The outer half of a rover's soil-probe arm: it carries the probe from a thicker tube that swings on a servo. Ten a year.

Measure from the thicker tube's mouth, outward positive. Its bore is 9.7 mm and 21 mm deep, and a vertical M2.5 screw crosses it at -10. The probe's holder has a half-round seat of 4.75 mm radius and two horizontal M2.5 screws at 164 and 174. The probe is centred at 178, and the soil pushes up on it with 6 N. A plug closes the outer end and can be made to suit the bore; its head needs the space beyond 181.

Keep it light, since the servo lifts it all day, and expect damp soil on it. The tip shouldn't give more than a millimetre or so under load.

The holder's seat fixes the outside at 9.5 mm, which leaves 0.2 mm in the bore for adhesive. What remains is the wall.

I take stock 6063-T6 tube with a 1 mm wall, sawn to 201 mm and drilled. It weighs 14.4 g; a solid bar would be 38 g. At the mouth the soil's push gives 6 x 178 / 51.5 = 21 MPa, and this length bends about 0.7 mm at the probe.

Twenty millimetres go into the bore, just short of its floor, and the outer end stops at 181. All three cross holes are 2.7 mm. The vertical one weakens the top and bottom of the tube, but it lies inside the bonded joint. The two at the holder are horizontal, at mid-height, where an upward push hardly stresses the wall. The thin wall could dent under those screws, so the plug should reach in behind them.

The model, in build123d:

```python
"""Tip tube, along x from its inner end, which lies 20 mm inside the thicker tube's mouth.

TIP_START, JOINT_PIN and HOLDER_PINS count from the servo's axis, 128 mm inward of that mouth.
"""

from build123d import *

CLEAR_M25 = 2.7
TIP_TUBE, TIP_START, TIP_LENGTH, JOINT_PIN = (9.5, 1), 108, 201, 118
HOLDER_PINS = (292, 302)

with BuildPart() as tube:
    with BuildSketch(Plane.YZ):
        Circle(TIP_TUBE[0] / 2)
        Circle(TIP_TUBE[0] / 2 - TIP_TUBE[1], mode=Mode.SUBTRACT)
    extrude(amount=TIP_LENGTH)
    with Locations((JOINT_PIN - TIP_START, 0)):
        Hole(CLEAR_M25 / 2)
    with Locations(*[Plane.XZ.shift_origin((x - TIP_START, 0, 0)) for x in HOLDER_PINS]):
        Hole(CLEAR_M25 / 2)

result = tube.part
```
